Inside each small roller of a mecanum wheel sits a hard core that turns on a fixed pin. This is that core.

- Pin: hardened steel, 2.5 mm across, greased at assembly.
- The roller turns between two flat plastic faces 38.2 mm apart, square to the pin.
- A soft tread, 34 mm long and 16 mm across at its middle, tapering to 11.9 mm at the ends, is carried on the core. It must not creep along it.
- Radial load up to 35 N; end thrust about 11 N in steady driving, either way, while turning.
- It must spin freely, since friction here is taken straight from the drive.
- Indoor dust, no water.
- 72,000 a year.

Low friction on greased steel, at 72,000 a year, points to moulded PA6. It needs no separate bush: 35 N over 2.5 x 37 mm is only 0.4 MPa.

The bore is 2.7 mm and parallel, so the core bears along its whole length. Two polished mould pins without draft form it, meeting in the middle, so that each has only 19 mm to draw. Draft would spoil the bearing: one tapered pin would leave one end loose, and two would leave both.

Newton for newton, end thrust costs more than radial load, because it rubs at a larger radius. Each end therefore has a boss 4.5 mm across and 0.3 mm high. It rubs at about 2 mm from the axis, where the full 8 mm end face would rub at nearly 3. Over the bosses the core is 37.6 mm long, which leaves 0.3 mm of play a side.

The tread sits on an 8 mm barrel between two 10 mm flanges. A 10 mm band with sloping sides round the middle keys it as well, so its hold doesn't depend on the two plastics bonding.

The part in CadQuery (millimetres):

```python
"""Roller core."""

import cadquery as cq

TREAD_L = 34
CORE_L, CORE_RING_D = 37, 10
CORE_D, CORE_BORE, CORE_BAND = 8, 2.7, 2  # the bore is parallel; the band keys the tread
THRUST_D = 4.5
THRUST_H = 0.3
LEAD_IN = 0.3

ring, end, bore = TREAD_L / 2, CORE_L / 2, CORE_BORE / 2
core = (
    cq.Workplane("XZ")
    .polyline([
        (bore, 0),
        (CORE_RING_D / 2, 0),
        (CORE_RING_D / 2, CORE_BAND / 2),
        (CORE_D / 2, CORE_BAND),
        (CORE_D / 2, ring),
        (CORE_RING_D / 2, ring),
        (CORE_RING_D / 2, end - 0.25),
        (CORE_D / 2, end),
        (THRUST_D / 2, end),
        (THRUST_D / 2, end + THRUST_H),
        (bore + LEAD_IN, end + THRUST_H),
        (bore, end + THRUST_H - LEAD_IN),
    ])
    .close()
    .revolve(360, (0, 0, 0), (0, 1, 0))
    .mirror("XY", union=True)
)

result = core
```
